A child's walking exoskeleton needs a cover for the inner side of its left knee drive; distances here run inboard from the middle of the fixed 12 mm plate, angles forward from straight down. The plate has 6.1 mm holes at radius 76 mm, at 45, 115 and 200°, with M3 threads behind them in the outer cover, and a 7 mm hole for a sensor lead at radius 75 mm and 150°. Upward it leaves the drive as a bar 40 mm wide. Inside, a disc of 70 mm radius turns with the shin and ends in a magnet at 43 mm; where the link is bolted on, it reaches out to 78 mm, with screw heads down to 47 mm; a round 34 mm sensor board with two holes 26 mm apart must sit on the axis at 47 mm. A shin link 32 mm thick and 68 mm wide swings from straight down to 120° back, and stops on the plate catch it 1.25° past either end. Nothing may reach past 60 mm, knocks are the only load, and 60 are needed a year.

The sensor reads the shin's angle, so the lid must centre its board as well as cover the drive. Three spigots, 6 mm across and 3 mm high, sit in the plate's 6.1 mm holes. They stand on 10 mm posts, which pass the turning disc's round edge with 1 mm to spare; the part that reaches out to 78 mm stops 16 mm short of them at the end of its swing. M3 screws go down through the posts into the outer cover and clamp the plate between the halves.

Two bosses hold the board at 47 mm, and two clips guide its lead toward the plate's hole. The face ends at 54 mm.

Sixty a year don't pay for a mould, and printed PA12 takes posts, clips and deep screw bores in one piece with a 2.5 mm wall. The lid's edge lies at 14 mm, but a tongue 46 mm wide reaches to 6.3 mm behind the plate's bar, and its rim is cut back to 17 mm along the link's swing, 1 mm clear of the link. The slot's ends stand 36 mm from the link's middle. At 35 mm they would touch the link 1° past its swing, 0.4 mm before the plate's stops do, and the lid that holds the sensor would take the blow; at 36 mm the stops catch the link with 0.7 mm to spare. The outer cover's slot needs the same 36 mm, which is asked of its designer. That slot stays open and can pinch a finger at its ends. A soft sleeve would not prevent that: a finger presses it into the 34 mm wide slot, and as the knee bends, some 180 mm of slack gathers where the link closes. A stiff guard on the link would have to reach as far behind it, but at full bend only some 35 mm is left between the link and the plate's bar. Longer slots in the covers would still leave the plate's stops to close on the finger. No lid to this brief can cure that, so the lead engineer must choose: a guard in sections that slide into one another, or a thigh bar that leaves a stiff guard room to pass. No child may wear the knee until a guard that a finger can't push in covers the slot through the whole swing, within the 60 mm; that guard has yet to be designed.

The model, in OpenSCAD:

```openscad
// Left knee lid. z = 0 is the middle of the plate and z runs outboard, so the brief's distances are negative here. y runs up the leg. It is drawn for the right knee, with x forward, and mirrored at the end.

$fn = 96;
eps = 0.01;

KNEE_RANGE = [0, 120];
LINK_T = 12;
LIMB_ENCODER_Z = -47;
ENCODER_HOLES = 13;
DRUM_R = 85;
DRUM_IN = -54;
DRUM_WALL = 2.5;
EAR_R = 76;
KNEE_EARS = [45, 115, 200];
KNEE_LEAD_HOLE = 150;
HIP_SEAM = -6.3;
KNEE_SEAM = -14;
// they place the lid with its encoder on the fixed plate, and hold its lead down
EAR_SPIGOT = [6, 3];
LEAD_CLIPS = [48, 62];
BAR_W = 40;
SOCKET_HALF_T = 16;
SHELL_SCREW_Z = -12;
LIMB_LEAD_Z = LIMB_ENCODER_Z + 1.2;

// The drum's lower outside corner, rounded.
function corner(x, z, r) =
    [for (a = [-90:3.75:0]) [x - r + r * cos(a), z + r + r * sin(a)]];

DRUM = concat(
    [[0, DRUM_IN], [42, DRUM_IN], [46, DRUM_IN + 4], [50, DRUM_IN + 4], [54, DRUM_IN]],
    corner(DRUM_R, DRUM_IN, 12),
    [[DRUM_R, 0], [0, 0]]
);
DRUM_ROOM = concat(
    [[0, DRUM_IN + DRUM_WALL], [41, DRUM_IN + DRUM_WALL], [45, DRUM_IN + 6.5],
     [51, DRUM_IN + 6.5], [55, DRUM_IN + DRUM_WALL]],
    corner(DRUM_R - DRUM_WALL, DRUM_IN + DRUM_WALL, 9.5),
    [[DRUM_R - DRUM_WALL, 1], [0, 1]]
);

module block(x0, x1, y0, y1, z0, z1) {
    translate([x0, y0, z0]) cube([x1 - x0, y1 - y0, z1 - z0]);
}

module turned(profile) {
    rotate_extrude($fn = 360) polygon(profile);
}

// Puts its children at a point of a joint, so many degrees forward from straight down.
module swung(r, degrees, z = 0) {
    rotate([0, 0, degrees]) translate([0, -r, z]) children();
}

module posts() {
    difference() {
        for (a = KNEE_EARS)
            swung(EAR_R, a, -LINK_T / 2 - 50) cylinder(d = 10, h = 50);
        block(-BAR_W / 2 - 3, BAR_W / 2 + 3, 70, 100, HIP_SEAM, -HIP_SEAM);
    }
}

// The room in which the link swings.
module swing_room() {
    h = SOCKET_HALF_T + 1;
    translate([0, 0, -h]) linear_extrude(2 * h)
        polygon(concat([[0, 0]],
            [for (a = [-KNEE_RANGE[1]:40:-KNEE_RANGE[0]]) 130 * [cos(a - 90), sin(a - 90)]]));
    for (a = KNEE_RANGE)
        rotate([0, 0, -a]) block(-36, 36, -130, -40, -h, h);  // the plate's stops catch the link before these ends do
}

module inner_half() {
    block(-200, 200, -200, 200, -100, KNEE_SEAM);
    block(-BAR_W / 2 - 3, BAR_W / 2 + 3, 78, 100, KNEE_SEAM - 1, HIP_SEAM);
    // the inner half's posts reach the plate
    for (a = KNEE_EARS)
        swung(EAR_R, a, KNEE_SEAM - 1) cylinder(d = 10.4, h = -KNEE_SEAM - LINK_T / 2 + 1.1);
}

module shell() {
    difference() {
        intersection() {
            turned(DRUM);
            inner_half();
        }
        difference() {
            turned(DRUM_ROOM);
            posts();
        }
        swing_room();
        translate([0, 0, DRUM_IN - eps]) cylinder(d = 4, h = 0.8 + eps);
        swung(80, 152, -24) rotate([90, 0, 0]) cylinder(d = 6, h = 10);  // vent
        turned([[DRUM_R - 0.7, KNEE_SEAM - 0.6], [86, KNEE_SEAM - 0.6],
                [86, KNEE_SEAM + 0.6], [DRUM_R - 0.7, KNEE_SEAM + 0.6]]);
    }
}

// The encoder's lead snaps into these.
module lead_clip(r, floor_z) {
    swung(r, KNEE_LEAD_HOLE) difference() {
        block(-3.5, 3.5, -1.5, 1.5, floor_z, LIMB_LEAD_Z + 2.6);
        translate([0, 2, LIMB_LEAD_Z]) rotate([90, 0, 0]) cylinder(d = 3.3, h = 4);
        block(-1.2, 1.2, -2, 2, LIMB_LEAD_Z, LIMB_LEAD_Z + 3);
    }
}

// Its spigots sit in the plate's reamed holes; what is left of the sensor's offset is calibrated out.
module right_knee_lid() {
    difference() {
        union() {
            shell();
            for (x = [-ENCODER_HOLES, ENCODER_HOLES])
                translate([x, 0, LIMB_ENCODER_Z - 6]) cylinder(d = 6, h = 6);
            lead_clip(LEAD_CLIPS[0], DRUM_IN + 5);
            lead_clip(LEAD_CLIPS[1], DRUM_IN + 1);
            for (a = KNEE_EARS)
                swung(EAR_R, a, -LINK_T / 2 - eps)
                    cylinder(d = EAR_SPIGOT[0], h = EAR_SPIGOT[1] + eps);
        }
        for (x = [-ENCODER_HOLES, ENCODER_HOLES])
            translate([x, 0, LIMB_ENCODER_Z - 6]) cylinder(d = 1.7, h = 6 + eps);
        for (a = KNEE_EARS) {
            swung(EAR_R, a, -LINK_T / 2 - 10) cylinder(d = 3.4, h = 10 + EAR_SPIGOT[1] + 1);
            swung(EAR_R, a, SHELL_SCREW_Z - 50) cylinder(d = 6.5, h = 50);
        }
    }
}

mirror([1, 0, 0]) right_knee_lid();
```
